A thumb button drives this rack of a pipette's tip ejector 14 mm down. A pinion rolls between it and a fixed rack, taking an arm down 7 mm. Sizes are in mm from where the resting pinion's axis meets the chassis wall.

- Pinion: module 0.9, 12 teeth, 20°, shifted 0.35 module; 2.9 to 6.9 forward.
- Nylon chassis: rails 4.8 left and 8.9 right, from 32.5 below to the deck 22.2 up, the upper stop. The fixed rack's top, 6.8 to 8.8 left and 3.7 up, is the lower stop.
- Gear cover: 3 forward, ending 17 below at right.
- Arm: from the left rail to 2.4 right, 3 up.
- Button: hem 19.5 up, inner radius 14.6 about an axis 6.2 behind the wall; its central tongue, 7 wide, has a 2.4 hole 19.6 up.
- Grip bore: radius 16.35, same axis.

Up to 45 N, 18 off centre; greased, indoors. 20,000 a year.

The push comes in at the button's hem and leaves through the pinion's teeth, so one acetal moulding joins the two. Acetal slides easily on the nylon chassis. Every outline runs front to back, so the tool needs no slides.

- Plate: 50 mm long, 0.1 mm clear of each rail. Near full stroke 40.6 mm are still guided, so a push 18 mm to the left, 23.4 mm from the teeth, turns the plate against both rails. The teeth also thrust it to the right with 45 × tan 20° = 16.4 N, 25.5 mm above the rails' lower end. The left rail takes (45 × 23.4 - 16.4 × 25.5) / 40.6 = 16 N, the right one 16 + 16 = 32 N.
- Leg: 6.2 mm wide, which leaves the arm its place. The head above stays 0.5 mm clear of the arm at full stroke.
- Teeth: five cover the 7 mm that the pinion rolls. One loaded at its tip sees 45 × 2.03 / (3.6 × 2.16² / 6) = 33 MPa, even without the plate behind it.
- Wing: lands on the fixed rack after 14 mm. The button's hem stands on two ledges, so a central push bypasses the screw. A push 18 mm off centre tips the button over a ledge's end, 8.8 mm out, and the screw holds it with 45 × 9.2 / 8.8 = 47 N across its shank, which a steel screw to suit the 2.4 hole bears easily.

The part in build123d (millimetres):

```python
"""Moving rack. Up is +Z and the front -Y; the brief's datum lies at (0, -6.2, 215)."""

import math
from build123d import *

PLAY = 0.2
PILOT_D = 1.8
BOSS_D = 4.6
DECK = 239.2
DECK_T = 2.1
THUMB_TRAVEL, MODULE, TEETH, SHIFT, BACKLASH = 14, 0.9, 12, 0.35, 0.15
SLEEVE_TRAVEL = THUMB_TRAVEL / 2
PITCH_R = MODULE * TEETH / 2
PINION_Z = 215
ARM_BACK, ARM_FRONT, GEAR_FRONT, ARM_RIGHT = -6.4, -9, -13.2, 2.4
RAIL_X = -4.8
RACK_BACK = 8.8
RACK_END = 187
WING_Z = 232.7
HEM_Z = 234.5
TONGUE_Z, TONGUE_HALF, BUTTON_SCREW = 229.5, 3.5, (0, -15.95, 234.6)
GRIP_BORE = 16.5
RECESS_R = 14.35
BASE = (Align.CENTER, Align.CENTER, Align.MIN)


def both_sides(half):
    """A symmetric outline from its right half."""
    return [*half, *[(-x, *rest) for x, *rest in reversed(half) if x]]


def front_plane(y):
    """Seen from the front at this y; its normal points to the front."""
    return Plane.XZ.offset(-y)


def turned(*profile):
    with BuildPart() as part:
        with BuildSketch(Plane.XZ):
            Polygon(*profile, align=None)
        revolve(axis=Axis.Z)
    return part.part


def rack(side, low, high, back):
    """A rack left (-1) or right (1) of the pinion, with a gap level with its centre; its corner is rounded off to clear skirt and grip."""
    pitch, datum = math.pi * MODULE, PITCH_R + SHIFT * MODULE
    tip, root = datum - MODULE, datum + 1.25 * MODULE
    half = lambda x: pitch / 4 - BACKLASH / 4 + (x - datum) * math.tan(math.radians(20))
    middles = [z for k in range(-4, 4) if low < (z := PINION_Z + (k + 0.5) * pitch) < high]
    teeth = [(x, z + way * half(x)) for z in middles for x, way in ((root, -1), (tip, -1), (tip, 1), (root, 1))]
    with BuildPart() as part:
        with BuildSketch(front_plane(back)):
            Polygon(*[(side * x, z) for x, z in [(RACK_BACK, high), (RACK_BACK, low), (root, low), *teeth, (root, high)]][::-side], align=None)
        extrude(amount=back - GEAR_FRONT)
        Cylinder(RECESS_R, DECK, align=BASE, mode=Mode.INTERSECT)
    return part.part


SKIRT_TOP = 276


def skirt_cone(wall):
    return turned((0, TONGUE_Z), (RECESS_R + PLAY + wall, TONGUE_Z), (RECESS_R + PLAY + wall + 0.6, SKIRT_TOP), (0, SKIRT_TOP))


# A plate 50 long that runs between the rails; the button is screwed to its wing and stands on two ledges
top, left, fork, leg = DECK - DECK_T + 0.05, RAIL_X + 0.1, PINION_Z + SLEEVE_TRAVEL + 3.5, ARM_RIGHT + PLAY
with BuildPart() as ledges:
    with BuildSketch(front_plane(ARM_FRONT)), Locations((0, (WING_Z + HEM_Z) / 2)):
        Rectangle(2 * RACK_BACK, HEM_Z - WING_Z)
        Rectangle(2 * TONGUE_HALF + PLAY, 5, mode=Mode.SUBTRACT)
    extrude(amount=8)
    Cylinder(GRIP_BORE - 0.25, DECK, align=BASE, mode=Mode.INTERSECT)  # they slide on the grip's bore
with BuildPart() as part:
    with BuildSketch(front_plane(ARM_FRONT)):
        Polygon(*both_sides([(1.2, TONGUE_Z), (1.5, WING_Z), (RACK_BACK, WING_Z), (RACK_BACK, HEM_Z + 1.2)]), align=None)
        with Locations((0, BUTTON_SCREW[2])):
            Circle(BOSS_D / 2)
    extrude(amount=8)
    add(skirt_cone(0), mode=Mode.INTERSECT)
    add([ledges.part, rack(1, PINION_Z - 2.5, WING_Z, ARM_FRONT)])
    with BuildSketch(front_plane(ARM_BACK)):
        Polygon((leg, RACK_END), (RACK_BACK, RACK_END), (RACK_BACK, top), (left, top), (left, fork), (leg, fork), align=None)
    extrude(amount=ARM_BACK - ARM_FRONT)
    with Locations(front_plane(ARM_FRONT)), Locations((0, BUTTON_SCREW[2])):
        Hole(PILOT_D / 2)

result = part.part
```
